- Two per motor, one at each end of a magnet rotor that turns at up to 2000 rpm. Each supplies metal that can be removed to balance the rotor: up to 500 g mm per end.
- Shaft seat: 70.07 mm, steel, up to 110 °C.
- Datum: end face of the magnets. The ring starts there and may run 15 mm outward; the shaft's front shoulder will be placed to suit.
- Next to it: magnets 109 mm across on a 99 mm steel core. A glass binding wound over them runs 5 mm onto the ring.
- The finished rotor passes through a 112 mm bore.
- It must not short the magnets' field at their ends.
- 4,000 a year.

Ordinary steel against the magnet ends would carry their field round from pole to pole, so the ring is 304 stainless, turned from hollow bar.

The outside is 109 mm, level with the magnets, and the binding runs on without a step. A width of 10 mm gives it 5 mm to lie on and leaves the outer face free for drilling. An 8 mm hole, 7 deep at 45 mm radius, removes 2.8 g, or 125 g mm; five side by side cover the 500.

The bore is 70 mm, a 0.07 mm shrink fit. Stainless outgrows the shaft by about 0.035 mm at 110 °C, so half the grip remains. Cold, the hoop stress stays below 0.07/70 x 193 GPa = 193 MPa, under the 205 MPa yield. All edges have a 0.5 mm chamfer.

The part in FreeCAD (millimetres):

```python
"""Balance ring."""

import math

import FreeCAD as App
import Part
from FreeCAD import Vector

CORE_BORE = 70
CORE_D = 99
MAGNET_T = 5
ROTOR_D = CORE_D + 2 * MAGNET_T
BALANCE_T = 10


def chamfered(profile):
    """A turned contour of (radius, z) corners; a third number is that corner's chamfer."""
    points = []
    for k, corner in enumerate(profile):
        if len(corner) == 2:
            points.append(corner)
            continue
        for other in (profile[k - 1], profile[(k + 1) % len(profile)]):
            share = corner[2] / math.dist(corner[:2], other[:2])
            points.append(tuple(corner[i] + (other[i] - corner[i]) * share for i in (0, 1)))
    return points


def half_section(profile):
    points = [Vector(r, 0, z) for r, z in chamfered(profile)]
    return Part.Face(Part.makePolygon(points + points[:1]))


def ring_section(bore, outside, z0, z1, edge=0):
    corners = [(bore / 2, z0), (outside / 2, z0), (outside / 2, z1), (bore / 2, z1)]
    return half_section([(*c, edge) if edge else c for c in corners])


ring = ring_section(CORE_BORE, ROTOR_D, 0, BALANCE_T, 0.5).revolve(
    Vector(0, 0, 0), Vector(0, 0, 1), 360
)

result = ring
Part.show(result)
```
